Oily steel blanks must not slip in a robot gripper, and the faces that touch them wear. This is that replaceable face. Distances run from its back.
- Seat in the finger: bore 8.0 mm, 7.5 mm deep, flat floor.
- An M4 screw comes through the floor and enters 5 mm.
- The gripping face stands 3.2 mm out of the seat.
- It meets round parts of 85 to 95 mm diameter, at any turn of the insert in its bore.
- Load up to 620 N if one insert takes a whole finger's force, and 30 N along the face.
- Coolant and chips; 3,000 a year, changed by hand.

A face that bites, wears slowly and does not rust points to a hardenable stainless: 420, turned and tapped on the bar, with the gripping end induction hardened after cutting.

The diameter is 7.94 mm, so it slips into its bore by hand. The length is 7.5 + 3.2 = 10.7 mm. The M4 thread is 6.1 mm deep, so the screw pulls the back onto the floor of the seat before it runs out of thread.

Four vee grooves each way, 0.95 mm deep at 2.2 mm pitch, leave small studs with tips 0.3 mm wide. They press through the oil film, and the grooves give chips somewhere to go. The grooves cross at right angles, so the face grips along and around the part and needs no exact turn in its bore. A 0.7 mm chamfer takes the sharp rim off the gripping face.

The part in CadQuery (millimetres):

```python
"""Grip insert."""

import cadquery as cq

LEAD_IN = 0.3
PITCH = {2: 0.4, 3: 0.5, 4: 0.7, 5: 0.8, 6: 1}  # ISO 261 coarse threads
RUN_OUT = 2  # pitches of core hole under a blind thread
INSERT_D = 8
INSERT_PROUD = 3.2
INSERT_SEAT = 7.5
INSERT_PLAY = 0.06
INSERT_THREAD = 6.1
STUD_PITCH, STUD_DEPTH, STUD_CUTS, INSERT_CHAMFER = 2.2, 0.95, 4, 0.7


def core_depth(size, thread):
    return thread + RUN_OUT * PITCH[size]


def tapped(body, size, thread):
    return (
        body.faces("<Z")
        .workplane(origin=(0, 0, 0))
        .cboreHole(size - PITCH[size], size, thread, core_depth(size, thread))
    )


radius, length = (INSERT_D - INSERT_PLAY) / 2, INSERT_SEAT + INSERT_PROUD
grip = (
    cq.Workplane("XY")
    .circle(radius)
    .extrude(length)
    .faces(">Z")
    .edges()
    .chamfer(INSERT_CHAMFER)
    .faces("<Z")
    .edges()
    .chamfer(LEAD_IN)
)

# Crossed vee grooves leave the studs
vees = (
    cq.Sketch()
    .rarray(STUD_PITCH, 1, STUD_CUTS, 1)
    .polygon(
        [
            (0, length - STUD_DEPTH),
            (STUD_DEPTH, length),
            (-STUD_DEPTH, length),
            (0, length - STUD_DEPTH),
        ]
    )
)
for plane in ("XZ", "YZ"):
    grip = grip.cut(cq.Workplane(plane).placeSketch(vees).extrude(INSERT_D, both=True))

result = tapped(grip, 4, INSERT_THREAD)
```
